Between the taper shank and the body of a boring head sits a flange that must centre both and carry 44 N·m of bending and 16.5 N·m of torque. From its rear face: the shank brings a pilot of 31.98 mm, 8 mm long, a shoulder 61 mm across, and a hole for an 8 mm pin (16 mm long) at 23 mm radius, 8 mm deep. An M16 screw on the axis, with a head 24 mm across and 8 mm thick, pulls the shank on with 27 kN; the head must lie inside the flange's front end. In front, the body is 84 mm across, with a 35 mm H7 register 12 mm deep and four M8 threads, 17 mm deep, on a 60 mm circle at 45 degrees to the pin; M8×20 socket screws enter from the rear, below the shank's shoulder. The fitter must be able to turn the flange slightly on the body before tightening. Yearly need: 2,000.

Everything here is round or drilled, so it is turned from 42CrMo4 bar, drilled, hardened and ground, with the pilot bore and spigot ground in line.

- **Centring:** a 32 mm bore, 9 mm deep, takes the pilot. A 34.98 mm spigot, 11 mm long, enters the register and stops 1 mm short of its floor.
- **Plate:** 85 mm across and 15 mm thick. Recesses 9 mm deep sink the M8 heads and leave 6 mm under them, so 14 mm of thread engages.
- **Draw screw:** its head sits in a 25 mm recess, 8 mm deep, in the spigot's end. On a 17 mm hole the head bears on 225 mm², so 27 kN gives 120 MPa. 9 mm of metal remains behind that seat.
- **Pin:** pressed 9 mm deep, leaving 7 mm standing out for the shank.
- **Adjustment:** 9 mm holes on M8 screws let the flange turn nearly 1 degree either way.

CAD program (FreeCAD, mm):

```python
"""Mounting flange."""

import math

import FreeCAD as App
import Part
from FreeCAD import Vector

EDGE = 1
BREAK = 0.5
SLIP, PRESS = 0.02, 0.025  # on diameter: play of the ground spigot, interference of the pin
PILOT_D = 32
PIN_D = 8
PIN_Y = 23
PIN_SEAT_L = 9
DRAW_HEAD_L = 8
DRAW_HOLE_D = 17
DRAW_SINK_D = 25
FLANGE_D, FLANGE_H = 85, 15
SPIGOT_D = 35
SPIGOT_L = 11
PILOT_DEPTH = 9
BOLT_CIRCLE = 60
BOLT_HOLE_D = 9
BOLT_SINK_D = 14
BOLT_SINK_L = 9
BOLTS = [
    (BOLT_CIRCLE / 2 * math.cos(math.radians(a)), BOLT_CIRCLE / 2 * math.sin(math.radians(a)))
    for a in (45, 135, 225, 315)
]


def seat(diameter, depth):
    """A bore with a chamfered mouth."""
    bore = Part.makeCylinder(diameter / 2, depth)
    mouth = Part.makeCone(diameter / 2 + BREAK, diameter / 2, BREAK)
    return bore.fuse(mouth)


height = FLANGE_H + SPIGOT_L

flange = Part.makeCylinder(FLANGE_D / 2, FLANGE_H)
flange = flange.makeChamfer(EDGE, [e for e in flange.Edges if isinstance(e.Curve, Part.Circle)])
spigot = Part.makeCylinder((SPIGOT_D - SLIP) / 2, height)
spigot = spigot.makeChamfer(BREAK, [e for e in spigot.Edges if e.CenterOfMass.z > height - 0.01])
flange = flange.fuse(spigot).removeSplitter()

flange = flange.cut(Part.makeCylinder(DRAW_HOLE_D / 2, height))
flange = flange.cut(
    Part.makeCylinder(DRAW_SINK_D / 2, DRAW_HEAD_L, Vector(0, 0, height - DRAW_HEAD_L))
)
flange = flange.cut(seat(PILOT_D, PILOT_DEPTH))
flange = flange.cut(Part.makeCylinder((PIN_D - PRESS) / 2, PIN_SEAT_L, Vector(0, PIN_Y, 0)))
for x, y in BOLTS:
    flange = flange.cut(Part.makeCylinder(BOLT_HOLE_D / 2, FLANGE_H, Vector(x, y, 0)))
    flange = flange.cut(Part.makeCylinder(BOLT_SINK_D / 2, BOLT_SINK_L, Vector(x, y, 0)))

result = flange.removeSplitter()
Part.show(result)
```
